- Carries current from the outer end of a battery's cell string to its circuit board. The same piece serves both ends, turned half round.
- Datum: the cell's axis at its terminal face; x into the cell, y across, z up.
- Terminal: a flat can end, or a button 8 mm in diameter. Both are thin steel, and the cell must stay cool.
- Round the button, the can's shoulder lies 0.4 mm behind the terminal face and is the cell's other pole. A fish paper ring covers it, 0.25 mm thick, 10 mm inside and 17.5 mm outside.
- Board: top face at z = 11.95 mm, edge at x = 0.5 mm. At the narrower end it spans y = -8.8 to 4.2 mm. It has a copper land there.
- A case wall stands at x = -0.8 mm.
- Current: 16 A for up to 160 s.
- Quantity: 600,000 a year.

I choose nickel silver strip, 0.3 x 12 mm: it welds more easily than copper and takes solder. Its width fits the 13 mm of board with 0.5 mm each side, which puts its middle at y = -2.3 mm.

A slit of 1 x 6.5 mm on the cell's axis parts the two weld spots, so the welding current goes through the terminal instead of straight across the strip. Beside it 3.3 mm² remains, or 4.8 A/mm². The tab has about 1 milliohm and loses 16² x 0.001 = 0.3 W, which flows into cell and board.

The strip ends 4.5 mm below the axis, just past the button. At the top it bends once, with an inside radius of 0.4 mm, into a foot that laps 3 mm of board. A progressive die makes it, with 0.5 mm corners. It leaves 0.5 mm to the wall. At the button end it crosses the can's shoulder, 0.15 mm clear of the fish paper ring. Without that ring a dented strip would short the cell, so the ring must be in place before the tab is welded.

The model, in CadQuery:

```python
"""End tab. Origin on the cell's terminal, +x into the cell; the foot laps the board."""

import cadquery as cq

CELL_D = 18.4
CELL_GAP = 3
AXIS_Z = 10.4
RING_T = 0.25
STRIP_T, STRIP_W, STRIP_Y, BEND_R, STRIP_R = 0.3, 12, -2.3, 0.4, 0.5
TIP, SLIT_W, SLIT_L = 4.5, 1, 6.5  # a strip ends this far past the cell's axis; the slit parts its weld spots
FOOT = 3.5
BOARD_T = 1
INSULATOR_T = 1.5
BARRIER_Z, BARRIER_T = AXIS_Z + CELL_D / 2, RING_T
BOARD_Z = BARRIER_Z + BARRIER_T + INSULATOR_T
BOARD_TOP = BOARD_Z + BOARD_T
FOOT_RISE = BOARD_TOP - AXIS_Z

top = FOOT_RISE + STRIP_T

# Bent strip, with the weld slit on the cells' axis
slit = cq.Workplane("YZ").slot2D(SLIT_L, SLIT_W, 90).extrude(CELL_GAP, both=True)
tab = (
    cq.Workplane("XZ", origin=(0, STRIP_Y + STRIP_W / 2, 0))
    .polyline(
        [
            (-STRIP_T, -TIP),
            (0, -TIP),
            (0, FOOT_RISE),
            (FOOT, FOOT_RISE),
            (FOOT, top),
            (-STRIP_T, top),
        ]
    )
    .close()
    .extrude(STRIP_W)
    .edges(cq.selectors.NearestToPointSelector((0, STRIP_Y, FOOT_RISE)))
    .fillet(BEND_R)
    .edges("<X and >Z")
    .fillet(BEND_R + STRIP_T)
    .edges("(|X and <Z) or (|Z and >X)")
    .fillet(STRIP_R)
    .cut(slit)
)

result = tab
```
